A spring clamp on a toy's remote holds a phone by its two long edges, and each face of the clamp needs a soft lining.

- The fixed face has a recess 37.6 mm wide, 13.8 mm high and 1.05 mm deep, open at the top. The hard rim must not touch the phone.
- The moving face is flat, 41 mm wide.
- The spring pushes with 4 to 9 N. The phone must neither slip nor be scratched, and side keys may lie under the lining.
- One design for both faces, fitted by hand without loose glue.
- 200,000 a year.

Soft foam yields round a phone's edge and its keys, and grips at a low force. The recess sets the plan: 37 x 12 mm leaves 0.3 mm at each end, and the same piece fits the flat face with 2 mm to spare a side.

At 2 mm thick the pad stands 2 - 1.05 = 0.95 mm out of the recess, so the phone meets foam before the rim. Under the spring, the rim touches once the foam yields by 0.95 / 2 = 47%. 9 N on some 37 x 5 mm of phone edge is 0.05 MPa, which would crush a very soft foam further than that. So the sheet must be a grade that takes at least 0.05 MPa at 40% compression, which leaves 0.15 mm. Corners of 1 mm radius are less apt to peel than sharp ones. A flat piece of one thickness is die cut from self-adhesive sheet, which needs only a cheap cutting tool and no glue at the bench.

The part in build123d (millimetres):

```python
"""Phone pad."""

import math
from build123d import *

def oblong(x0, x1, y0, y1, radius=0):
    return [(x0, y0, radius), (x1, y0, radius), (x1, y1, radius), (x0, y1, radius)]


PAD_W = 37
PAD_L = 12
PAD_T = 2


def shifted(a, b, c, by):
    """Corner b of the run a, b, c, with both its sides moved to the left."""
    u, v = Vector(b[0] - a[0], b[1] - a[1]).normalized(), Vector(c[0] - b[0], c[1] - b[1]).normalized()
    return Vector(b[0], b[1]) + Vector(-u.Y - v.Y, u.X + v.X) * (by / (1 + u.dot(v))), u, v


def outline(corners, z=0.0, inset=0.0):
    """The sketch of an outline at height z, drawn in by inset."""
    runs = []
    for a, b, c in zip(corners[-1:] + corners[:-1], corners, corners[1:] + corners[:1]):
        corner, u, v = shifted(a, b, c, inset)
        corner += Vector(0, 0, z)
        if len(b) < 3 or not b[2]:
            runs.append([corner])
            continue
        turn = math.atan2(u.cross(v).Z, u.dot(v))
        radius, half = max(b[2] - inset * math.copysign(1, turn), 0.3), abs(turn) / 2
        reach = radius * math.tan(half)
        runs.append([corner - u * reach, corner + (v - u).normalized() * radius * (1 / math.cos(half) - 1), corner + v * reach])
    edges = []
    for run, following in zip(runs, runs[1:] + runs[:1]):
        edges += [Edge.make_three_point_arc(*run)] if len(run) == 3 else []
        edges += [Edge.make_line(run[-1], following[0])] if (run[-1] - following[0]).length > 1e-6 else []
    return Face(Wire(edges))


PAD = oblong(-PAD_W / 2, PAD_W / 2, -PAD_L / 2, PAD_L / 2, 1)

with BuildPart() as pad:
    extrude(outline(PAD), amount=PAD_T, dir=(0, 0, 1))

result = pad.part
```
